On a robot's wrist I need a cover for the joint's upper screw heads that also holds two 6 mm leads and two M12 panel sockets. Datum: the joint's axis on the wrist's flat face; x to the right as you face it, y out from the face, z up. The face is round, radius 49, and ends below at z = -10. M4 threads are at x = ±40, z = 2. A 60 mm square motor stands upright in front, its axis at y = 64, passing through this level. The leads come down at x = 0, y = 17 in a split grommet for a 16 mm hole, lips 20 across; they carry plugs, so lay them in from the side. The sockets stand upright beside the motor on +x, 16 across, in 12.4 mm holes, 24 apart and centred on the motor's axis. Plugs are pushed in with 30 N. Every gram counts out here. 400 a year.

The cover stands upright and the cables want a level shelf, so this is one sheet with its lower edge folded out. Aluminium 5052-H32, 1.9 mm thick, is light and folds without cracking at an inside radius of one thickness.

The upright part follows the round face at 48 mm radius, with two 4.5 mm holes. The shelf first carries the grommet's 16 mm hole, with a 6.5 mm gap to its edge for the 6 mm leads. It stops at y = 31, 3 mm short of the motor. From there an arm 21 mm wide passes beside the motor, 2 mm clear of it, to the two socket holes at x = 42.

That arm is the weak place. A 30 N push on the outer socket bends it at the inner hole, where 8.6 mm of width remains: 30 x 24 / 5.2 = about 140 MPa, against some 190 at yield. It holds, but a 1.5 mm sheet wouldn't.

The part in CadQuery (millimetres):

```python
"""Wrist cap. It lies on its back here: x as in the brief, y up, z out from the wrist's face. The origin is on that face, 9.5 below the joint's axis."""

import math
import cadquery as cq

THIN_SHEET = 1.9
CLEAR = {3: 3.4, 4: 4.5, 5: 5.5, 6: 6.6, 8: 9, 10: 11, 12: 13.5}

ELL_Y = (12, -12)
COUPLER = 12
S6_CENTRES = 1 * (37 + 59) / 2      # of the spur pair: module, pinion, wheel
SMALL_GROMMET = (12.5, 16, 20)
LOOP_Y = -1
WRIST_R = 49
WRIST_Y = 16
CAP_Z, CAP_T, CAP_SCREWS = -10, THIN_SHEET, [(-40, 2), (40, 2)]
TRAY_Z, TRAY_X, TRAY_Y, TRAY_SOCKET_X = CAP_Z + 0.5, (-13, 32, 53), (-15, -71), 42      # the cap's lower edge is folded out, to hold the leads and sockets

SMALL_GAP = 6.5
TRAY_EYE, TRAY_SOCKETS = (0, WRIST_Y - LOOP_Y), [(TRAY_SOCKET_X, WRIST_Y + S6_CENTRES - y) for y in ELL_Y]


def angle(t, span, foot, flange):
    """Sheet with one square bend along x, whose outer corner is the origin. The foot lies toward +y; the flange stands up, and its sketch's y is its height."""
    x0, x1 = span
    corner = cq.Workplane("XY").box(x1 - x0, 2 * t, 2 * t, centered=False).translate((x0, 0, 0))
    bend = (
        cq.Workplane("YZ", origin=(x0, 2 * t, 2 * t))
        .circle(2 * t)
        .circle(t)
        .extrude(x1 - x0)
        .intersect(corner)
    )
    return foot.union(bend).union(flange)


def wrist_cap_sheet():
    """The tray has its grommet just below the joint's axis, and passes round the motor to the sockets."""
    bend, (x0, x1, x2), (h1, h2) = 2 * CAP_T, TRAY_X, (WRIST_Y - y for y in TRAY_Y)

    r = WRIST_R - 1
    chord_y = bend + TRAY_Z
    chord_x = math.sqrt(r**2 - chord_y**2)
    cap = (
        cq.Workplane("XY", origin=(0, -TRAY_Z, 0))
        .moveTo(-chord_x, chord_y)
        .threePointArc((0, r), (chord_x, chord_y))
        .close()
        .pushPoints(CAP_SCREWS)
        .circle(CLEAR[4] / 2)
        .extrude(CAP_T)
    )

    end = WRIST_R - 2
    tray = (
        cq.Workplane("XZ")
        .polyline([(x0, bend), (end, bend), (end, h1 - 10), (x2, h1), (x2, h2), (x1, h2), (x1, h1), (x0, h1)])
        .close()
        .extrude(-CAP_T)
    )
    tray = tray.edges("|Y and >Z").fillet(6)
    tray = tray.edges(cq.selectors.NearestToPointSelector((x1, CAP_T / 2, h1))).fillet(2)
    tray = tray.edges(cq.selectors.NearestToPointSelector((x0, CAP_T / 2, h1))).fillet(3)

    sockets = cq.Workplane("XZ").pushPoints(TRAY_SOCKETS).circle((COUPLER + 0.4) / 2).extrude(-CAP_T)
    # The hole for a grommet, and a gap from it out to the edge
    eye = cq.Workplane("XZ").moveTo(*TRAY_EYE).circle(SMALL_GROMMET[1] / 2).extrude(-CAP_T)
    gap = cq.Workplane("XZ").moveTo(TRAY_EYE[0] - 25, TRAY_EYE[1]).rect(50, SMALL_GAP).extrude(-CAP_T)
    tray = tray.cut(sockets).cut(eye).cut(gap)

    return angle(CAP_T, (x0, end), cap, tray)


result = wrist_cap_sheet()
```
